- Front housing of a hand-operated reversing switch on a toy.
- Datum: centre of the open back; x along the switch's travel, y up, z toward the child.
- Circuit board: 32 x 13.6 x 1.2 mm, front face at z = 4.8, to be clamped by two 2.2 mm tapping screws at (±12.6, -2.2) whose tips reach z = 11.4.
- Switch on the board: case 14 x 6.6 mm, front at z = 11.8. Its knob, 4 x 3.1 mm, travels 3 mm each way from the middle and ends at z = 15.9. The switch has its own stops.
- Back plate: 32.4 x 14.4 x 1.5 mm, lies inside the rim. The same two screws pass through it and hold it, and its posts press the board forward.
- The child must see and feel which way is forward, off and reverse.
- Finger force up to 5 N; drops and rough play indoors.
- 100,000 a year.

I start from the board and build outward. The board and back plate need a cavity of 32.6 x 14.6 mm, and 1.5 mm walls make the box 35.6 x 17.6 mm. The switch's case ends at z = 11.8, so the front wall runs from 12 to 13.5 mm and the knob stands 2.4 mm proud, enough for a fingertip.

The slot is 10.6 x 3.6 mm. It leaves 0.3 mm at each end of the travel, so the switch's stops take the force and not the box.

Two 4.6 mm bosses reach back to the board and clamp it. Their 1.7 mm pilot holes take 6.6 mm of each screw, point included, and ribs tie them to the end walls.

ABS is tough enough for drops and takes tapping screws well. The box is moulded with its open back at the parting. Two arrows and a bar stand 0.25 mm out of the top, so they can be felt and can't wear off like print. They need a slide in the mould, as does a further mark on one end. Two plain arrows are mirror images: with the bar they show off and the two ways to push, and not which of them is forward. So the forward arrow, the one toward -x, has a bar of its own, 1.5 x 5 mm, across the middle of its shaft and as high as the arrow itself. It stands out 1.6 mm on each side of the shaft, where eye and finger find it. I ask the board's designer to wire the switch so that the motor runs forward with the knob at -x.

CAD program (build123d, mm):

```python
"""Switch box."""

from functools import cache
from math import radians, tan
from build123d import *

RIB_DRAFT = 0.5  # walls, bosses and ribs
WALL = 1.5
PITCH = 9
BOX_L, BOX_H, BOX_D, BOX_R = 35.6, 17.6, 1.5 * PITCH, 1.8
SLOT_L, SLOT_W = 10.6, 3.6
MARK_Z, MARK_H = 6.5, 0.25
ARROW_FROM, ARROW_HEAD, ARROW_TIP, ARROW_W, ARROW_HEAD_W = 4.7, 11.5, 15, 1.8, 4.4
FORWARD_W, FORWARD_H = 1.5, 5  # the bar that marks the forward arrow, toward -x
SWITCH_H = 7
SWITCH_GAP = 0.2
SCREW_PILOT = 1.7
SCREW_BOSS = 4.6
SCREW_X = 12.6
SCREW_Y = -2.2


def level(z, down=False):
    """The plane at height z; one that looks down keeps x and mirrors y."""
    return Plane((0, 0, z), x_dir=(1, 0, 0), z_dir=(0, 0, -1 if down else 1))


def rect(x0, x1, y0, y1, z=0, down=False, r=0):
    with BuildSketch(level(z, down)) as sketch:
        with Locations(((x0 + x1) / 2, (y0 + y1) / (-2 if down else 2))):
            RectangleRounded(abs(x1 - x0), abs(y1 - y0), r) if r else Rectangle(abs(x1 - x0), abs(y1 - y0))
    return sketch.sketch


def disc(d, x=0, y=0, z=0, down=False):
    with BuildSketch(level(z, down)) as sketch:
        with Locations((x, -y if down else y)):
            Circle(d / 2)
    return sketch.sketch


SCREWS = [(-SCREW_X, SCREW_Y), (SCREW_X, SCREW_Y)]


@cache
def make_switch_box():
    half_l, half_h = BOX_L / 2, BOX_H / 2
    lean = MARK_Z * tan(radians(RIB_DRAFT))
    with BuildPart() as box:
        extrude(rect(-half_l, half_l, -half_h, half_h, r=BOX_R), BOX_D, taper=RIB_DRAFT)
        fillet(box.edges().group_by(Axis.Z)[-1], 0.3)
        # raised arrows for the two directions, a bar for off, a bar across the forward arrow, and a bar on the end
        with BuildSketch(Plane.XZ.offset(lean - half_h - MARK_H)):
            with Locations((0, MARK_Z)):
                Rectangle(ARROW_W, 7.2)
            with Locations((-(ARROW_FROM + ARROW_HEAD) / 2, MARK_Z)):
                Rectangle(FORWARD_W, FORWARD_H)
            for side in (-1, 1):
                with Locations((side * (ARROW_FROM + ARROW_HEAD) / 2, MARK_Z)):
                    Rectangle(ARROW_HEAD - ARROW_FROM, ARROW_W)
                Polygon(*[(side * ARROW_HEAD, MARK_Z - side * ARROW_HEAD_W / 2), (side * ARROW_TIP, MARK_Z), (side * ARROW_HEAD, MARK_Z + side * ARROW_HEAD_W / 2)], align=None)
        extrude(amount=1)
        with BuildSketch(Plane.YZ.offset(half_l - lean + MARK_H)):
            with Locations((0.4, MARK_Z + 1.5)):
                Rectangle(4.2, 1.5)
            with Locations((0.4, MARK_Z + 1)):
                Rectangle(6.8, 0.5)
        extrude(amount=-1)
        extrude(rect(WALL - half_l, half_l - WALL, WALL - half_h, half_h - WALL, r=0.6), BOX_D - WALL, taper=RIB_DRAFT, mode=Mode.SUBTRACT)
        extrude(rect(-SLOT_L / 2, SLOT_L / 2, -SLOT_W / 2, SLOT_W / 2, BOX_D - WALL), WALL, mode=Mode.SUBTRACT)
        # screw bosses that carry the board, tied to the end walls
        for x, y in SCREWS:
            extrude(disc(SCREW_BOSS, x, y, BOX_D - WALL, True), SWITCH_H + SWITCH_GAP, taper=RIB_DRAFT)
            extrude(rect(x, x / SCREW_X * (half_l - 1), y - 1.3, y + 1.3, BOX_D - WALL, True), SWITCH_H + SWITCH_GAP, taper=RIB_DRAFT)
            extrude(disc(SCREW_PILOT, x, y), BOX_D - WALL, mode=Mode.SUBTRACT)
    return box.part


result = make_switch_box()
```
